When a treadmill's deck is folded upright, a sprung pin in the upright must catch it by itself; pulling a knob frees it.

The pin slides in a round housing. From the housing's mouth the bore is 12.2 mm for a depth of 32.5, then a 4 mm end wall with an 8.2 mm hole. The deck carries a steel catch, 4 mm thick, with a ramp that pushes the pin back. Its tooth comes within 2 mm of the mouth, and its root lies 8.5 mm away. The spring, 11.5 mm outside and of 1 mm wire, sits between your part and the end wall. It wants 19.5 mm at rest and no less than 10 when drawn. A ball knob with an M6 thread 11 mm deep rests on the housing's outer end.

A tug on the folded deck puts 300 N across the pin. 20,000 a year, indoors.

Catch depth sets the nose. It stands 7.5 mm out of the housing, so it overlaps the tooth by 5.5 mm and clears its root by 1. A 1.5 mm chamfer helps it up the ramp and still leaves 4 mm of full diameter behind the tooth.

At 12 mm across, the pin is far stronger than it need be: 300 N about 5 mm from the mouth gives some 9 MPa. The diameter serves the guiding, with 13 mm of length in the bore and 0.2 mm of play.

Behind the guide a 9 mm collar centres the spring. It meets the end wall after 8 mm of pull, when the nose is 0.5 mm inside the mouth and the spring still has 11.5 mm. An 8 mm stem passes the wall and ends in M6 for the knob, with a relief groove so that the knob seats fully.

All steps are round, so it is turned from free-cutting steel 11SMnPb30 and zinc plated.

The part in CadQuery (millimetres):

```python
"""Lock pin. A nose, a collar that ends the pull, a stem, and M6 for the ball knob."""

import cadquery as cq

LOCK_D = 12
LOCK_STEM = 8
LOCK_NOSE = 1.5
LOCK_OUT = 7.5
LOCK_GUIDE = 13
LOCK_PULL = 8
HOUSING_L = 36.5
HOUSING_DEEP = 32.5
LOCK_THREAD = 10
LOCK_RELIEF = 4.6

r, stem, stop, end = LOCK_D / 2, LOCK_STEM / 2, HOUSING_DEEP - LOCK_PULL, HOUSING_L + LOCK_THREAD

result = (
    cq.Workplane("XZ")
    .polyline([
        (0, -LOCK_OUT),
        (r - LOCK_NOSE, -LOCK_OUT),
        (r, LOCK_NOSE - LOCK_OUT),
        (r, LOCK_GUIDE),
        (stem + 0.5, LOCK_GUIDE),
        (stem + 0.5, stop),
        (stem, stop),
        (stem, HOUSING_L),
        (LOCK_RELIEF / 2, HOUSING_L),
        (LOCK_RELIEF / 2, HOUSING_L + 2),
        (3, HOUSING_L + 2),
        (3, end - 0.7),
        (2.3, end),
        (0, end),
    ])
    .close()
    .revolve(360, (0, 0, 0), (0, 1, 0))
)
```
